A snap switch needs a seat in which its moving blade can rock, and which feeds the blade 6 A from a lead. Coordinates are from the housing's front (x), closed side (y) and underside (z).

The blade is 0.5 mm thick. It stands on two feet, at y 2.85 to 4.15 and 7.55 to 8.85, with its pivot line at (33.8, 12). It swings from 7 degrees behind upright to 24 degrees in front. A coil spring 3 mm across, centred at y 5.85, pulls it down with up to 9 N. The spring, and the lever crank it hooks on, must pass between the feet.

The housing offers a slot 1 mm high at z 12.2, whose bottom lies at x 26.1. Two round saddles of 1.6 mm radius about (33.8, 12.55) lie under the feet, one on the housing and one on the cover. The 0.75 mm² lead comes up from below at x 27.7, y 4.5. The room is free from y 0.7 to the cover at y 9.0, except beside the V, where a rib on the housing stands up to y 2.75 and keeps the seat from sliding to the closed side. Make 20,000 a year.

A knife-edge seat needs no pin, and the spring itself keeps the contact closed. One strip of brass C260, 0.8 mm thick and 6 mm wide, forms both seat and conductor. It comes from a progressive die, then is tumbled and silver plated, as current crosses a moving joint here.

The flat end sits in the slot. The strip then dips 35 degrees and turns up through 90, which makes a V with 0.8 mm inside radius. Its outside radius of 0.8 + 0.8 = 1.6 mm fits the saddles. The V opens 10 degrees in front of upright, close to the middle of the blade's swing at 8.5, so the blade has nearly equal room both ways.

From x 29.3 a fork 3.4 mm wide lets the 3 mm spring and the crank through. The two prongs left are 1.3 mm wide and carry the current through 2 x 1.3 x 0.8 = 2.1 mm². A 1.5 mm hole in the flat takes the lead's solder joint.

The model, in CadQuery:

```python
"""Switch cradle."""

import math

import cadquery as cq

DEPTH = 43
HEIGHT = 40.2
BAR_T = 0.8
BAR_R = 0.8
SWITCH_Y = 5.85
SWITCH_W = 6
FORK_W = 3.4
FULCRUM = (33.8, 12)
BLADE_T = 0.5
CRADLE = [5.6, (-35, BAR_R), 0.8, (90, BAR_R), 0.9]  # the blade's rounded feet rock in its V
CRADLE_FORK_X = 29.3
CRADLE_EYE = (27.7, 4.5)
EYE_D = 1.5


def polar(start, distance, angle):
    """The point at a distance and an angle from start."""
    a = math.radians(angle)
    return (start[0] + distance * math.cos(a), start[1] + distance * math.sin(a))


def cradle_openings():
    """The solder eye, and the fork that passes the spring."""
    eye = cq.Workplane("XY").center(*CRADLE_EYE).circle(EYE_D / 2).extrude(HEIGHT)
    fork = (
        cq.Workplane("XY", origin=(CRADLE_FORK_X, SWITCH_Y, 0))
        .box(DEPTH, FORK_W, HEIGHT, centered=(False, True, False))
        .edges("|Z")
        .fillet(BAR_T / 2)
    )
    return eye.union(fork)


arm, (knee_turn, _), web, (v_turn, _), lip = CRADLE
inner, outer = BAR_R, BAR_R + BAR_T

# Centres of the two bends, in XZ
V_CENTRE = (FULCRUM[0], FULCRUM[1] + BAR_R - BLADE_T / 2)
KNEE_CENTRE = polar(polar(V_CENTRE, -(inner + outer), knee_turn + 90), -web, knee_turn)
START_X = KNEE_CENTRE[0] - arm

# Directions from the bend centres to the ends and middles of the bends
knee_end = 90 + knee_turn
knee_mid = 90 + knee_turn / 2
v_start = knee_turn - 90
v_mid = v_start + v_turn / 2
v_end = v_start + v_turn
lip_way = knee_turn + v_turn

cradle = (
    cq.Workplane("XZ", origin=(0, SWITCH_Y, 0))
    # upper side
    .moveTo(START_X, KNEE_CENTRE[1] + outer)
    .lineTo(*polar(KNEE_CENTRE, outer, 90))
    .threePointArc(polar(KNEE_CENTRE, outer, knee_mid), polar(KNEE_CENTRE, outer, knee_end))
    .lineTo(*polar(V_CENTRE, inner, v_start))
    .threePointArc(polar(V_CENTRE, inner, v_mid), polar(V_CENTRE, inner, v_end))
    .lineTo(*polar(polar(V_CENTRE, inner, v_end), lip, lip_way))
    # lower side
    .lineTo(*polar(polar(V_CENTRE, outer, v_end), lip, lip_way))
    .lineTo(*polar(V_CENTRE, outer, v_end))
    .threePointArc(polar(V_CENTRE, outer, v_mid), polar(V_CENTRE, outer, v_start))
    .lineTo(*polar(KNEE_CENTRE, inner, knee_end))
    .threePointArc(polar(KNEE_CENTRE, inner, knee_mid), polar(KNEE_CENTRE, inner, 90))
    .lineTo(START_X, KNEE_CENTRE[1] + inner)
    .close()
    .extrude(SWITCH_W / 2, both=True)
    .cut(cradle_openings())
)

result = cradle
```
